- Closes the underside of a robot's cast base and carries a small circuit board inside it.
- Datum: the robot's shoulder axis, x forward, mm. The base has a recess 4 deep with corners at (-124.5, ±52), (-28, ±67), (30, ±64) and (64.5, ±40), rounded to R10.
- M3 threads in the recess at (-118.5, ±44), (-28, ±59) and (57, ±26).
- The base stands flat on a bench, so nothing may project below the recess.
- The board stands on four posts with M3 studs 3 long, at x -95 and -57, y ±14.
- Load: the board's few grams and handling during service.
- Dry indoor air; 1,200 a year.

A flat plate is enough, laser cut from S235 and zinc plated against rust. Its outline follows the recess with 0.5 mm of gap all round, so it drops in without fitting.

The thickness has to serve two things. The M3 screws must be countersunk, since the bench lies right below; their cones take 1.7 mm. The board's posts need threads, and loose nuts underneath would stand proud. At 3.42 mm the plate keeps 1.7 mm under each screw head and gives the 3 mm studs full engagement. It still lies 0.58 mm inside the recess, so the base rests on its own foot and not on the plate.

The model, in CadQuery:

```python
"""Bottom plate."""

import cadquery as cq


def both_sides(*spots):
    return [(x, side * y) for x, y in spots for side in (-1, 1)]


CLEAR = {3: 3.4, 4: 4.5, 5: 5.5, 6: 6.6}
MEDIUM = 3.42
BOTTOM_RECESS = [(-124.5, 52), (-28, 67), (30, 64), (64.5, 40)]
BOTTOM_CORNER = 10
BOTTOM_SCREWS = both_sides((-118.5, 44), (-28, 59), (57, 26))
BOARD_HOLES = both_sides((-19, 14), (19, 14))
BATTERY_BOARD_X = -76


def at(spots, x=0):
    return [(u + x, v) for u, v in spots]


def whole(half):
    """The corners of a symmetric outline, anticlockwise, from those on its +y side."""
    return [(x, -y) for x, y in half] + [(x, y) for x, y in half[::-1] if y]


plate = (
    cq.Workplane("XY")
    .polyline(whole(BOTTOM_RECESS))
    .close()
    .offset2D(-0.5, "intersection")
    .extrude(MEDIUM)
    .edges("|Z")
    .fillet(BOTTOM_CORNER)
    .faces("<Z")
    .workplane(origin=(0, 0, 0))
    # countersunk screws (ISO 10642)
    .pushPoints(BOTTOM_SCREWS)
    .cskHole(CLEAR[3], 2 * (1.12 * 3 + 0.05), 90)
    .pushPoints(at(BOARD_HOLES, BATTERY_BOARD_X))
    .hole(3)
)

result = plate
```
